When the crown is pulled 0.6 mm, this lever follows the stem and switches the watch from winding to setting.

Datum: the stem screw's axis, on the stem; X towards the lever's pivot, Y towards the crown. Pivot at (6.3, 0) and stop at (-4.9, -2.7) are shouldered screws, 1.2 mm thick, with 0.45 mm between plate and head. The swing is 5.4 degrees clockwise, and the stop must end it.

The stem screw is M1 with a 1.8 mm head. It measures 2.24 under the head: 0.9 plain, 0.78 threaded, then a point 0.64 mm thick. The point must end 0.56 in front of the lever, in the stem's groove.

The lever pushes a yoke, whose straight flank passes (3.83, -3.64) at 74 degrees to X, by 0.4 mm towards -X. A detent spring with a round nose, radius 0.3, presses towards the pivot from (-6.09, 0.58) with 5 N/mm. It must hold both positions and let the crown go at 5 to 15 N. 100 a year.

The screws leave 0.45 mm, so the lever is a flat 0.4 mm plate of stainless 420, milled in one set-up, hardened against wear and ground flat. Inside corners have the cutter's 0.8 mm radius.

Only 1.6 turns of M1 would fit in 0.4 mm. A boss 1.8 mm across and 1.28 high gives the thread its 0.78 mm and sets the head so that the point reaches the groove. The first 0.9 mm is bored to 1.1 for the screw's plain part.

The far end has a crest 12.75 mm from the pivot, with flanks at 35 degrees. The nose rests on one flank for winding and on the other for setting, bent 0.3 mm each time and 0.65 over the top.

The stop's slot is 1.6 mm wide, with end centres 0.88 apart. With 0.2 mm of play round the screw, it stops the lever at 5.4 degrees. A 0.7 mm wide finger with a round tip pushes the yoke.

CAD program (CadQuery, mm):

```python
"""Setting lever. X and Y start at the stem screw's axis. Z points to the watch's front, from 1.15 mm in front of the stem's axis."""

from math import atan2, cos, degrees, radians, sin, tan
import cadquery as cq


def heading(v):
    return degrees(atan2(v.y, v.x))


def turned(v, angle):
    c, s = cos(radians(angle)), sin(radians(angle))
    return cq.Vector(v.x * c - v.y * s, v.x * s + v.y * c)


SHOULDER_D = 1.2
RUN_OUT = 0.9
LEVER_Z = (-2.42, -2.02)
STEM_SCREW_D = 1
STEM_SCREW_Z = (-3.7, -1.46)
BOSS_D = 1.8
LEVER_SWING = 5.4
LEVER_AT, YOKE_AT, DETENT_R, CREST_SLOPE, SLOT_W = cq.Vector(6.3, 13.2), cq.Vector(3, 8.5), 12.8, 35, 1.6
STEM_SCREW_AT, CREST = cq.Vector(0, LEVER_AT.y), LEVER_AT - cq.Vector(DETENT_R - 0.05, 0)
HORN_ANGLE, HORN_W, NOSE_R, CUTTER_R = 74, 1.0, 0.35, 0.8
NOSE_AT = YOKE_AT + turned(cq.Vector(1.25, -HORN_W / 2 - NOSE_R), HORN_ANGLE)
STOP_AT = cq.Vector(-4.9, 10.5)
LEVER_T = LEVER_Z[1] - LEVER_Z[0]


def rod(d, z0, z1, at=(0, 0)):
    return cq.Workplane("XY", origin=(at[0], at[1], z0)).circle(d / 2).extrude(z1 - z0)


def disc(r, at):
    return rod(2 * r, *LEVER_Z, (at.x, at.y))


def link(width, a, b):
    middle, run = (a + b) * 0.5, b - a
    return (
        cq.Workplane("XY", origin=(middle.x, middle.y, LEVER_Z[0]))
        .slot2D(run.Length + width, width, heading(run))
        .extrude(LEVER_T)
    )


def shape(at, corners):
    return cq.Workplane("XY", origin=(at.x, at.y, LEVER_Z[0])).polyline(corners).close().extrude(LEVER_T)


def blend(body, radius):
    """Rounds the inside corners of a plate."""
    outline = body.faces(">Z").wires().val()
    outline = outline.offset2D(radius, "arc")[0].offset2D(-radius, "arc")[0]
    return cq.Workplane("XY").add(outline).toPending().extrude(-LEVER_T)


def lever_plate():
    """The setting lever about its stem screw. A screw in the slot holds it down and ends its swing."""
    slot = (STOP_AT, LEVER_AT + turned(STOP_AT - LEVER_AT, LEVER_SWING - 1))
    flank = tan(radians(CREST_SLOPE))
    plate = (
        shape(LEVER_AT, [(0, -0.9), (-14, -0.9), (-14, 1.9), (-1.6, 1.9), (0, 0.9)])
        .union(link(2.9, LEVER_AT - cq.Vector(DETENT_R - 1, 0), slot[0]))
        .union(link(2.9, *slot))
        .intersect(disc(DETENT_R, LEVER_AT))
    )
    # one flank for winding, one for setting
    notch = [(flank * deep, y) for deep, y in ((-1, -3), (1, -1), (0, 0), (1, 1), (1, 3), (-1, 3))]
    plate = (
        plate.cut(shape(CREST, notch))
        .union(link(2 * NOSE_R, LEVER_AT, NOSE_AT))
        .union(disc(1.2, LEVER_AT))
    )
    return blend(plate, CUTTER_R).cut(link(SLOT_W, *slot)).translate(-STEM_SCREW_AT)


pivot = LEVER_AT - STEM_SCREW_AT

result = (
    lever_plate()
    .union(rod(BOSS_D, STEM_SCREW_Z[0], LEVER_Z[0]))
    .cut(rod(STEM_SCREW_D, STEM_SCREW_Z[0], LEVER_Z[1]))
    .cut(rod(STEM_SCREW_D + 0.1, STEM_SCREW_Z[0], STEM_SCREW_Z[0] + RUN_OUT))
    .cut(rod(SHOULDER_D + 0.05, *LEVER_Z, (pivot.x, pivot.y)))
)
```
